- Carries a paddle wheel on a feeding boat and drives it through the hull's side. 400 a year.
- Datum: the inboard end face; distances run outboard.
- Coupling hub: 0 to 30, bore 22, keyway 6 wide.
- Inner 6005 bearing (25 × 47 × 12): 94.75 to 106.75. It must locate the shaft both ways.
- Outer 6005 bearing: 291.25 to 303.25. It slides in its housing.
- Lip seals for a 25 shaft: 83.5 to 90.5 and 307.5 to 314.5.
- Wheel hub: 320 to 371, bore 22, keyway 6 wide. A cap with a 9 mm centre hole covers its outer end and must clamp it.
- Between the bearings the shaft runs in a tube with a 42 mm throat.
- Peak torque 52 N·m, both ways; side load 210 N at 409.
- Wet with pond water at the wheel end.

I check the step at 320, where the 22 mm seat begins. The side load bends it with 210 × 89 = 18.7 N·m, or 18 MPa; torque adds 25 MPa of shear. Together that is 47 MPa, so plain 304 stainless (about 205 MPa yield) is strong enough even with a stress raiser of two at the step and the keyways. But it is too soft for the lip seals: it has under about 20 HRC where they want 45, so with pond grit under the lip it wears a groove and leaks. Before it is made, the drawing must have the seal tracks turned down to 24.9 mm, from 82 to 92 and from 304 to 318 (the outer seal can stand 3 mm off either way with its housing), then hard-chromed to over 25 mm and ground back to 25 mm without lead, which leaves 0.05 mm of chrome. The rest needs only passivating.

I turn it from bar, 370 mm long. The body is 30 mm, which gives each bearing a 2.5 mm shoulder. A groove 1.3 wide and 23.9 in diameter, just inboard of the inner bearing, takes a retaining ring, so that bearing holds the shaft both ways.

Both 22 mm seats get a milled keyway, 6 wide, 25 long and 3.5 deep. The outer end stops 1 mm inside the hub, so the cap presses on the hub and not on the shaft. An M8 thread, 20 deep, takes the cap's screw.

CAD program (CadQuery, mm):

```python
"""Wheel shaft."""

import math
import cadquery as cq

SIDE = 570
WELL = 352
DISC_X = 591
HUB_FLANGE_T = 9
HUB_LENGTH = 51
SEAT, JOURNAL, SHAFT_BODY = 22, 25, 30
KEY = 6
KEY_LENGTH = 25
KEY_SUNK = 3.5
BEARING_W = 12
CLIP_AT = 11
CLIP_T = 1.75
SHAFT_CLIP_GROOVE = 23.9
SHAFT_CLIP_SLOT = 1.3
HOUSING_T = 6
HOUSING_GASKET = 2
OUTER_FACE, INNER_FACE = SIDE + HOUSING_GASKET + HOUSING_T, WELL - HOUSING_GASKET - HOUSING_T
HUB_X = DISC_X - HUB_FLANGE_T
SHAFT_START, SHAFT_STEP, SHAFT_END = 262, 300, HUB_X + HUB_LENGTH - 1
SHOULDERS = (INNER_FACE + CLIP_AT + CLIP_T + BEARING_W, OUTER_FACE - CLIP_AT - CLIP_T - BEARING_W)
KEYS_X = (SHAFT_START + 16, HUB_X + 25)


def turned(profile):
    """A solid of revolution about z from its half section (diameter, z)."""
    return cq.Workplane("XZ").polyline([(d / 2, z) for d, z in profile]).close().revolve(360, (0, 0), (0, 1))


def ring(bore, outside, height):
    return cq.Workplane("XY").circle(outside / 2).circle(bore / 2).extrude(height)


def shaft_end(tip, step, shoulder, way):
    """One end of the wheel shaft from its tip: hub seat, seal lead-in, journal 25 k6, shoulder."""
    seat, journal = SEAT - 0.03, JOURNAL + 0.01
    return [(d, x - SHAFT_START) for d, x in [(seat - 2, tip), (seat, tip + way), (seat, step), (JOURNAL - 1, step), (journal, step + 1.5 * way),
                                              (journal, shoulder), (SHAFT_BODY - 1, shoulder), (SHAFT_BODY, shoulder + way / 2)]]


SHAFT_INNER, SHAFT_OUTER = shaft_end(SHAFT_START, SHAFT_STEP, SHOULDERS[0], 1), shaft_end(SHAFT_END, HUB_X, SHOULDERS[1], -1)
SHAFT_TAP, CENTRE_HOLE, SHAFT_CLIP_Z = 20, 4, SHOULDERS[0] - BEARING_W - SHAFT_START

length = SHAFT_END - SHAFT_START
shaft = turned([(0, CENTRE_HOLE), (2 * CENTRE_HOLE * math.tan(math.pi / 6), 0), *SHAFT_INNER, *SHAFT_OUTER[::-1], (0, length)])
keyways = (
    cq.Workplane("YZ")
    .workplane(offset=SEAT / 2 - KEY_SUNK)
    .pushPoints([(0, x - SHAFT_START) for x in KEYS_X])
    .slot2D(KEY_LENGTH, KEY, 90)
    .extrude(KEY)
)
shaft = shaft.cut(keyways)
shaft = shaft.cut(ring(SHAFT_CLIP_GROOVE, SHAFT_BODY, SHAFT_CLIP_SLOT).translate((0, 0, SHAFT_CLIP_Z - SHAFT_CLIP_SLOT)))
shaft = shaft.faces(">Z").workplane(origin=(0, 0, length)).hole(8, SHAFT_TAP)
shaft = shaft.faces(">Z").workplane(origin=(0, 0, length)).hole(6.8, SHAFT_TAP + 4)

result = shaft
```
